Each belt in a robot's wrist is tensioned by shifting its small servo motor, and this part carries the motor and lets it move about 1.5 mm either way along the line to the driven pulley. With the motor's axis as origin and x toward the driven pulley, the wrist casting has M4 threads at x = −6 and 18, y = ±38, in a flat floor round a window 66 mm wide; the motor goes in through the window and lies behind the floor, shaft outward, with a 60 mm square flange, a 50 mm pilot 3 high and 5.5 mm holes on a 70 circle, its screws entering from the motor's side. The pulley starts 10 mm in front of the floor, and in the tighter of two places the pocket ends in an arc of 59.5 mm radius centred at x = 22.5. Belt pull is a few hundred newtons; with two per robot, 600 a year.

The plate is flat and lightly loaded, so it is laser cut from S235 and zinc plated. It is 5 mm thick: enough for the motor's M5 threads, and it leaves 5 before the pulley.

Four slots, 4.5 wide with 3 mm of travel, lie over the casting's M4 threads. The fitter slides motor and plate together to tension the belt, then tightens four screws that stay reachable from the front. The motor's own screws come from behind and are out of reach by then, so they thread into the plate.

A 50.4 hole locates the motor's pilot. The outline is 61 by 90 mm, with the two corners away from the driven pulley cut off. A square corner would lie 69.5 mm from the centre of the pocket's arc, and the wall is at 59.5.

The cut corners lie at 58.2. At the very end of the outward slide they just reach the wall, so the last 0.1 mm of travel there is lost.

The part in build123d (millimetres):

```python
"""Motor plate."""

import math
from typing import NamedTuple
from build123d import *

STOCK = 3  # machining stock on the castings
CUT = Mode.SUBTRACT
PZ = Vector(0, 0, 1)
METRIC = {3: (0.5, 5.5, 2.5, 3.4, 6.5), 4: (0.7, 7, 3, 4.5, 8), 5: (0.8, 8.5, 4, 5.5, 10), 6: (1, 10, 5, 6.6, 11),
          8: (1.25, 13, 6, 9, 15), 10: (1.5, 16, 8, 11, 18), 12: (1.75, 18, 10, 13.5, 20), 16: (2, 24, 14, 17.5, 26)}
DRILL_POINT = 118


class Holes(NamedTuple):
    """Like holes from their mouths along way. kind: tap, clear (for that screw), ream or drill."""
    name: str
    spots: list
    way: Vector
    kind: str
    size: float
    depth: float
    through: bool = False
    sink: float = 0  # depth of a counterbore
    fine: float = 0  # pitch of a fine thread
    passage: float = 0  # depth to which the tap drill goes on

    @property
    def counterbore(self):
        """For a screw's head, or for a dowel's collar."""
        return self.size + DOWEL_SINK[0] if self.kind == "ream" else METRIC[self.size][4]

    @property
    def pitch(self):
        return self.fine or METRIC[self.size][0]

    @property
    def drill(self):
        if self.kind == "tap":
            return round((self.size - self.pitch + 0.01) * 20) / 20 if self.size < 13 else self.size - self.pitch
        return METRIC[self.size][3] if self.kind == "clear" else self.size - 0.2 * (self.kind == "ream")

    @property
    def drilled(self):
        """Depth of the drill's full diameter."""
        if self.through or self.kind in ("clear", "drill"):
            return self.depth
        return self.passage or self.depth + (3 * self.pitch if self.kind == "tap" else 2)


class Servo(NamedTuple):
    """A servo motor about z: flange face at 0, shaft toward -z, sockets and key toward +x."""
    frame: float
    flat: float
    length: float
    flange: float
    pilot: float
    pilot_high: float
    pcd: float
    bolt: int
    shaft: int
    shaft_long: float
    shoulder: float
    cap: float
    cap_long: float
    power: tuple = ()  # socket: height along the motor, diameter, reach from the axis, plug; none on a motor with flying leads
    signal: tuple = ()


WRIST_SERVO = Servo(60, 19, 88, 7, 50, 3, 70, 5, 14, 30, 10, 36, 32)
DOWEL_SINK = (2.5, 1.5)
MOTOR_PLATE, MOTOR_PLATE_SCREWS = 5, [(x, y) for x in (-6, 18) for y in (-38, 38)]


def sin(angle):
    return math.sin(math.radians(angle))


def cos(angle):
    return math.cos(math.radians(angle))


def tan(angle):
    return math.tan(math.radians(angle))


def polar(r, angle, x=0, y=0):
    return x + r * cos(angle), y + r * sin(angle)


def point(plane, x=0, y=0, z=0):
    return plane.from_local_coords((x, y, z))


def circle_of(plane, pcd, count, first=0, z=0):
    return [point(plane, *polar(pcd / 2, first + 360 * k / count), z) for k in range(count)]


def outline(corners, plane=Plane.XY):
    """A face through corners (x, y), or (x, y, radius)."""
    face = Face(Wire.make_polygon([c[:2] for c in corners]))
    for x, y, radius in (c for c in corners if len(c) > 2):
        face = face.fillet_2d(radius, [face.vertices().sort_by_distance((x, y, 0))[0]])
    return plane * face


def lozenge(x0, r0, x1, r1, plane=Plane.XY):
    """Two circles on the x axis and their tangents."""
    a = math.degrees(math.acos((r0 - r1) / (x1 - x0)))
    p, q, r, s = polar(r0, a, x0), polar(r0, -a, x0), polar(r1, -a, x1), polar(r1, a, x1)
    return plane * Face(Wire([Edge.make_three_point_arc(p, (x0 - r0, 0), q), Edge.make_line(q, r),
                              Edge.make_three_point_arc(r, (x1 + r1, 0), s), Edge.make_line(s, p)]))


def drill(*patterns):
    for h in patterns:
        r, core, top = h.size / 2 if h.kind in ("tap", "ream") else h.drill / 2, h.drill / 2, -STOCK * bool(h.passage)
        profile = [(0, top), (r, top)]
        if h.sink:
            profile = [(0, 0), (h.counterbore / 2, 0), (h.counterbore / 2, h.sink), (r, h.sink)]
        profile += [(r, h.depth)] + ([(core, h.depth), (core, h.drilled)] if h.drilled > h.depth else [])
        profile += [(0, h.drilled + (0 if h.through else core / tan(DRILL_POINT / 2)))]
        cutter = Solid.revolve(outline(profile, Plane.XZ), 360, Axis.Z)
        add([Plane(p, z_dir=h.way) * cutter for p in h.spots], mode=CUT)


def motor_holes(name, plane, s, kind, z, depth, through=False):
    return Holes(name, circle_of(plane, s.pcd, 4, 45, z), -plane.z_dir, kind, s.bolt, depth, through)


def flat_piece(rim, thick, rounds=(), windows=()):
    """Sheet from z = 0 up: its rim, round holes (x, y, d) and windows."""
    with BuildPart() as sheet:
        with BuildSketch():
            add(rim)
            for x, y, d in rounds:
                with Locations((x, y)):
                    Circle(d / 2, mode=CUT)
            for window in windows:
                add(window, mode=CUT)
        extrude(amount=thick, dir=PZ)
    return sheet.part


MOTOR_PLATE_TAPS = motor_holes("motor screws", Plane.XY.offset(MOTOR_PLATE), WRIST_SERVO, "tap", 0, MOTOR_PLATE, True)


def motor_plate_blank():
    """The slots let the motor slide to tension its belt."""
    rim = outline([(-30.5, -24), (-30.5, 24), (-12, 45), (30.5, 45), (30.5, -45), (-12, -45)])
    slots = [lozenge(-1.5, METRIC[4][3] / 2, 1.5, METRIC[4][3] / 2, Plane((x, y, 0))) for x, y in MOTOR_PLATE_SCREWS]
    return flat_piece(rim, MOTOR_PLATE, [(0, 0, WRIST_SERVO.pilot + 0.4)], slots)


with BuildPart() as plate:
    add(motor_plate_blank())
    drill(MOTOR_PLATE_TAPS)

result = plate.part
```
